- Covers the hatch over a cleaning robot's water tanks; opened by hand at every refill.
- Datum: centre line; y rearward, z up from the floor.
- Lies in a recess: floor z = 664, sides x = ±131, front y = −110. The hatch in it spans x = ±122, y = −87.5 to 200. Through it the grip of a tank's lid stands up to z = 670.5, across x = ±40, y = 106 to 108.4, and that of a filler cap to z = 666, across x = ±22, y = −48 to −45.
- Turns 100° about an axis at y = 216, z = 670.5. Two hinge tongues at x = ±80, 12 wide, reach 62 forward; top face z = 667.5, 3.2 holes 22 and 56 from the axis.
- A finger tab, 90 wide and 22 deep, fills the middle of the front edge from y = −108 to −86. Its feet have top faces at z = 667.5 and holes at x = ±30, y = −80.5.
- Load: 50 N at the front edge, pushed against the open stops.
- Splashed with water and detergent.
- 2,000 a year.

A wide, shallow cover with six fixing points suits an injection moulding in PC-ABS, coloured through. It measures 258 × 316 × 12.5 with a 3 mm wall, and stands about 2 clear of the recess.

The open stop is the hard case: 50 N × 324 mm is 16.2 N m, or 8.1 N m at each hinge tongue. Its two screws are 34 apart, so each pair works with about 240 N. Two long ribs beside each tongue take this into the panel, and three cross ribs tie them together.

Bosses of 6.4 end at z = 667.5 on tongues and tab feet, cored for 2.9 thread-forming screws. The core stops 2 short of the top face.

The front edge has a notch for the tab, and the rear wall two for the tongues. Their sides lean 3°, so that the core can shut on the cavity there.

The model, in CadQuery:

```python
"""Lid."""

import cadquery as cq
from math import radians, tan

SIDES = (-1, 1)
WALL = 3
NOTCH_DRAFT = 3  # at a notch in a moulded wall the core shuts on the cavity
CAP_DRAFT = 1.5
RECESS_Z = 664
LID_HALF, LID_FRONT, LID_REAR, LID_TOP = 129, -108, 208, 676.5
LID_AXIS = (216, 670.5)
LID_HINGE_X = 80
TAB_HALF = 45
TAB_DEPTH = 22
TAB_FOOT_Z = 667.5


def slope(angle):
    return tan(radians(angle))


LID_LEAF_HOLES = (22, 56)
LID_SCREWS = [(s * LID_HINGE_X, LID_AXIS[0] - y) for s in SIDES for y in LID_LEAF_HOLES]
TAB_SCREWS = [(s * 30, LID_FRONT + TAB_DEPTH + 5.5) for s in SIDES]


def across(half):
    return (-half, half)


def rod(d, z0, z1, place, d1):
    """A cone from d to d1, along the z axis at a place."""
    return cq.Workplane(obj=cq.Solid.makeCone(d / 2, d1 / 2, z1 - z0, cq.Vector(*place, z0), cq.Vector(0, 0, 1)))


def tub(x, y, r, z0, z1, draft):
    """A drafted block on a rounded rectangle at z0, which narrows toward z1."""
    outline = cq.Sketch().rect(x[1] - x[0], y[1] - y[0]).vertices().fillet(r)
    return (
        cq.Workplane("XY", origin=((x[0] + x[1]) / 2, (y[0] + y[1]) / 2, z0))
        .workplane(invert=z1 < z0)
        .placeSketch(outline)
        .extrude(abs(z1 - z0), taper=draft)
    )


PILOT = {2.9: 2.3, 3.5: 2.8, 4.2: 3.3}


def lid_form(inset):
    form = tub(across(LID_HALF - inset), (LID_FRONT + inset, LID_REAR - inset), 6 - inset, RECESS_Z - inset, LID_TOP - inset, CAP_DRAFT)
    return form.faces(">Z").edges().fillet(max(2 - inset, 0.5))


def lid_notches():
    """For the tab and the hinge tongues."""
    hinges = [
        tub((s * LID_HINGE_X - 7, s * LID_HINGE_X + 7), (LID_REAR - 6, LID_REAR + 3), 1, RECESS_Z - 1, TAB_FOOT_Z, NOTCH_DRAFT)
        for s in SIDES
    ]
    tab = tub(across(TAB_HALF + 1.1), (LID_FRONT - 9, LID_FRONT + TAB_DEPTH + 1.1), 1.6, RECESS_Z - 1, LID_TOP + 1, NOTCH_DRAFT)
    return [tab, *hinges]


roof = LID_TOP - WALL / 2
within = lid_form(WALL / 2)
lid = lid_form(0).cut(lid_form(WALL))

for y in (-10, 70, 150):
    rib = tub(across(LID_HALF), (y - 0.9, y + 0.9), 0.5, roof, roof - 7, 1)
    lid = lid.union(rib.intersect(within))
for x in (s * LID_HINGE_X + side * 9 for s in SIDES for side in SIDES):
    rib = tub((x - 0.9, x + 0.9), (-10, LID_REAR), 0.5, roof, RECESS_Z + 1, 1)
    lid = lid.union(rib.intersect(within))

# Drafted screw bosses, trimmed to end inside the wall
ends = LID_SCREWS + TAB_SCREWS
for place in ends:
    boss = rod(6.4, TAB_FOOT_Z, TAB_FOOT_Z + 9, place, 6.4 + 2 * 9 * slope(0.75))
    lid = lid.union(boss.intersect(within))

# Cored holes for thread-forming screws
for place in ends:
    lid = lid.cut(rod(PILOT[2.9], TAB_FOOT_Z, TAB_FOOT_Z + 7, place, PILOT[2.9] - 2 * 7 * slope(0.55)))

for notch in lid_notches():
    lid = lid.cut(notch)

result = lid
```
